A furnace's vacuum vessel hangs from a frame head that stands on four of these uprights. The head unscrews when the heaters are changed; the uprights stay.

- Foot: on the top face of a rail 20 mm wide. The four stand at ±215 and ±184 mm from the furnace's axis.
- Top: closed by a tapped pad, 20 × 20 × 6 mm, whose underside lies 638.3 mm above the rail. The head rests on the pad.
- The foot is sealed by its joint. The pad's M6 thread goes right through and opens into the post.
- On the rear two, a 6 mm cable stay is joined to the rear face, 620 mm up.
- Weight: about 51 kg on the head, 51 × 9.81 / 4 = 125 N each.
- Sideways push at the head: 20% of the furnace's weight, 196 N, or 49 N each.
- Room: the shell's flanges come within 32 mm of the centreline.
- Quantity: 240 a year.

Sideways push, not weight, decides the section. If the post is taken as fixed at its foot and free at its top, 49 N acts on a lever of 644 mm, pad included. A 20 × 20 × 1.5 mm tube has a section modulus of about 600 mm³, so the stress at the foot is 49 × 644 / 600 = 53 MPa. The weight adds about 1 MPa. S235 yields at 235 MPa, which leaves a good margin.

The same 20 mm matches the rail below and the pad above, so the welds run along flush faces.

The post is sawn square to 638.3 mm, welded into the frame and powder-coated with it.

Its one other feature is a 3 mm hole drilled through both walls at mid-length. While the pad's thread is open, the air that expands as the last seam is closed can leave there. With a screw or plug in the thread, to keep out spatter or powder, it would blow out through the molten metal, or push out the plug in the oven. The hole lets it escape.

The model, in OpenSCAD:

```openscad
// Post, lying along x with its mid-length at the origin. The vent serves while the pad's thread is plugged.

$fn = 96;

BASE_TOP = 277;
CAP_TOP = 968;
BASE_T = 1.5;
SKIN_T = 1.2;
DECK_TOP = BASE_TOP + BASE_T;
TUBE = 20;
TUBE_WALL = 1.5;
TUBE_R = 2;
POST_VENT = 3;
TOP_PLATE_T = 4;
BEAM_TOP = CAP_TOP - SKIN_T - TOP_PLATE_T;
POST_PAD_T = 6;
POST_L = round((BEAM_TOP - DECK_TOP - 2 * TUBE - POST_PAD_T) * 10) / 10;
eps = 0.1;

module rounded_square(size, r) {
    offset(r = r)
        square(size - 2 * r, center = true);
}

// Square tube along x.
module frame_tube(length) {
    rotate([90, 0, 90])
        linear_extrude(height = length, center = true)
            difference() {
                rounded_square(TUBE, TUBE_R);
                rounded_square(TUBE - 2 * TUBE_WALL, TUBE_R - TUBE_WALL);
            }
}

difference() {
    frame_tube(POST_L);
    cylinder(h = TUBE + 2 * eps, r = POST_VENT / 2, center = true);
}
```
